A robot arm of 1,300 kg is lifted by forklift on four brackets, and this part joins each bracket's upright plate to the cast base; we need 1,200 a year. Measured from the robot's middle plane (y) and the bracket's centre line (x), the base offers a flat pad that ends at y = 405, with M12 threads 25 mm deep at x = ±25, y = 262 and 380; the upright is 25.4 mm thick, stands on the centre line from y = 228 to 512, and is lifted at y = 422. If only two brackets share the lift each takes 6.4 kN upward, and a floor bolt with a 37 mm washer stands at y = 372, 67 mm to one side or the other.

The lift tries to peel the foot off the base about its inner end. Taking moments there, 6.4 kN × 194 mm puts about 3.9 kN on each outer screw, which is light for M12.

I cut the foot from S235 plate, which welds readily, in the upright's own 25.4 mm thickness. A plasma-cut rectangle of 72 x 252 mm with 5 mm corners is enough; the four 13.5 mm holes are drilled, and paint follows welding.

The width comes from the screws. Their 18 mm heads clear the upright by 3.3 mm, which limits the weld beside them, and stay 2 mm inside the plate's edge. It also leaves 12 mm to the floor bolt's washer. The foot runs from y = 228 to 480, past the end of the base's pad, so that the weld continues beyond the lifting point at 422. An M12 x 45 screw then has 19.6 mm of thread in the base.

CAD program (CadQuery, mm):

```python
"""Bracket foot."""

import cadquery as cq

CLEAR = {3: 3.4, 4: 4.5, 5: 5.5, 6: 6.6, 8: 9, 10: 11, 12: 13.5, 16: 17.5, 20: 22}
BRACKET_PLATE = 25.4
BRACKET_FOOT = (72, 228, 480)  # width, from y, to y
BRACKET_SCREWS = [(x, y) for x in (-25, 25) for y in (262, 380)]

result = (
    cq.Workplane("XY")
    .center(0, sum(BRACKET_FOOT[1:]) / 2)
    .rect(BRACKET_FOOT[0], BRACKET_FOOT[2] - BRACKET_FOOT[1])
    .extrude(BRACKET_PLATE)
    .edges("|Z")
    .fillet(5)
    .faces(">Z")
    .workplane(origin=(0, 0, BRACKET_PLATE))
    .pushPoints(BRACKET_SCREWS)
    .hole(CLEAR[12])
)
```
